An axial pump draws 500 m³/h through a round cage that hangs below its seat, and this part is the cage's wall, up to 275 mm across. Down from the seat, a 4 mm floor closes the cage at 220 mm, and four M6 lugs inside take its screws 14 mm down, at 54 and 126 degrees to either side of the oil lines. These are two 32 mm tubes 161 mm down, 45 mm either side of the middle, and a 17 mm one 84 mm down; the cage must come off with them connected, and a separate cover closes the gap. The blades, 211 mm across, start 2.5 mm above the seat's lower face, and ISO 13857 allows slots up to 8, 10 and 20 mm at 20, 80 and 120 mm from them; 120 walls are needed a year.

Water wants open area and fingers want small slots, so the slot width changes with height. Seven rows of 46 mm slots lie 22 mm apart: four of 17 mm at the bottom, then 10, 10 and 8 mm. The upper edges of the 17 mm rows stay about 134 mm from the blades, the 10 mm rows 95 mm and the 8 mm row 75 mm. With 13 columns, the wall has 0.057 m² open.

It is 3 mm S235, laser-cut flat with all its slots, then rolled to 270 mm and welded. That needs no press tool. The seam falls between two columns, so it crosses no slot.

At the oil lines there is a notch, 138 mm wide and 184 mm deep, open to the rim. The cage drops past the connected tubes after four screws are out. Their 6.6 mm holes lie above the slots, in plain wall.

CAD program (CadQuery, mm):

```python
"""Strainer shell. Its lower edge, on the floor, is z = 0 and the seat is at z = 220; the oil lines lie at +x.

STRAINER_Z, PORT_NOTCH_Z and STRAINER_ROWS are heights above a level 446 below the seat.
"""

import math
import cadquery as cq

LEFT, RIGHT = -1, 1
SIDES = (LEFT, RIGHT)
CLEAR = {3: 3.4, 4: 4.5, 6: 6.6, 8: 9, 10: 11, 12: 13.5, 16: 17.5}  # clearance holes, ISO 273 medium
STRAINER_D, STRAINER_T, STRAINER_Z, STRAINER_FLOOR_T = 270, 3, (222, 446), 4
STRAINER_SCREW_BEARINGS = (54, 126)
STRAINER_LUG_SIZE = (16, 22)
PORT_NOTCH_W = 138
PORT_NOTCH_Z = 262
STRAINER_SLOT_L, STRAINER_ROWS, STRAINER_COLUMNS = 46, [242 + 22 * k for k in range(7)], 16
STRAINER_SLOT_WS = (17, 17, 17, 17, 10, 10, 8)  # narrower toward the blades, which ISO 13857 wants 120, 80 and 20 behind them


def span(pair):
    return pair[1] - pair[0]


SEAM_GAP = 0.5


def rolled_arc(d, t, height, middle, arc):
    """A strip rolled to an arc about z, from z = 0."""
    return (
        cq.Workplane("XZ")
        .moveTo(d / 2 - t, 0)
        .lineTo(d / 2, 0)
        .lineTo(d / 2, height)
        .lineTo(d / 2 - t, height)
        .close()
        .revolve(arc, (0, 0), (0, 1))
        .rotate((0, 0, 0), (0, 0, 1), middle - arc / 2)
    )


def closed_arc(d):
    """A whole ring, less the gap of its weld seam."""
    return 360 - math.degrees(2 * SEAM_GAP / d)


def rolled_ring(d, t, height, seam_angle):
    return rolled_arc(d, t, height, seam_angle + 180, closed_arc(d))


def rolled_openings(d, t, openings):
    """Each as bearing, height, length, width; they are cut in the flat, so their flanks point at the axis."""
    cutters = []
    for bearing, z, length, width in openings:
        slope = math.tan(length / (d - t))
        near, far = d / 4, d / 2 + t
        cutter = (
            cq.Workplane("XY", origin=(0, 0, z - width / 2))
            .polyline([(near, -near * slope), (far, -far * slope), (far, far * slope), (near, near * slope)])
            .close()
            .extrude(width)
            .rotate((0, 0, 0), (0, 0, 1), bearing)
        )
        cutters.append(cutter.val())
    return cq.Compound.makeCompound(cutters)


STRAINER_H = span(STRAINER_Z) - STRAINER_FLOOR_T
STRAINER_FOOT_Z = STRAINER_Z[0] + STRAINER_FLOOR_T
STRAINER_SLOTS = [(360 * k / STRAINER_COLUMNS, z - STRAINER_FOOT_Z, STRAINER_SLOT_L, w) for k in range(2, STRAINER_COLUMNS - 1) for z, w in zip(STRAINER_ROWS, STRAINER_SLOT_WS)]
PORT_NOTCH_H = STRAINER_Z[1] - PORT_NOTCH_Z
STRAINER_SEAM = 180 + 180 / STRAINER_COLUMNS
STRAINER_SCREW_Z = STRAINER_Z[1] - STRAINER_LUG_SIZE[1] + 8
STRAINER_SCREW_WAYS = [s * bearing for bearing in STRAINER_SCREW_BEARINGS for s in SIDES]

shell = rolled_ring(STRAINER_D, STRAINER_T, STRAINER_H, STRAINER_SEAM)
shell = shell.cut(rolled_openings(STRAINER_D, STRAINER_T, [*STRAINER_SLOTS, (0, STRAINER_H, PORT_NOTCH_W, 2 * PORT_NOTCH_H)]))

lug_hole = cq.Workplane("YZ", origin=(0, 0, STRAINER_SCREW_Z - STRAINER_FOOT_Z)).circle(CLEAR[6] / 2).extrude(STRAINER_D)
for way in STRAINER_SCREW_WAYS:
    shell = shell.cut(lug_hole.rotate((0, 0, 0), (0, 0, 1), way))

result = shell
```
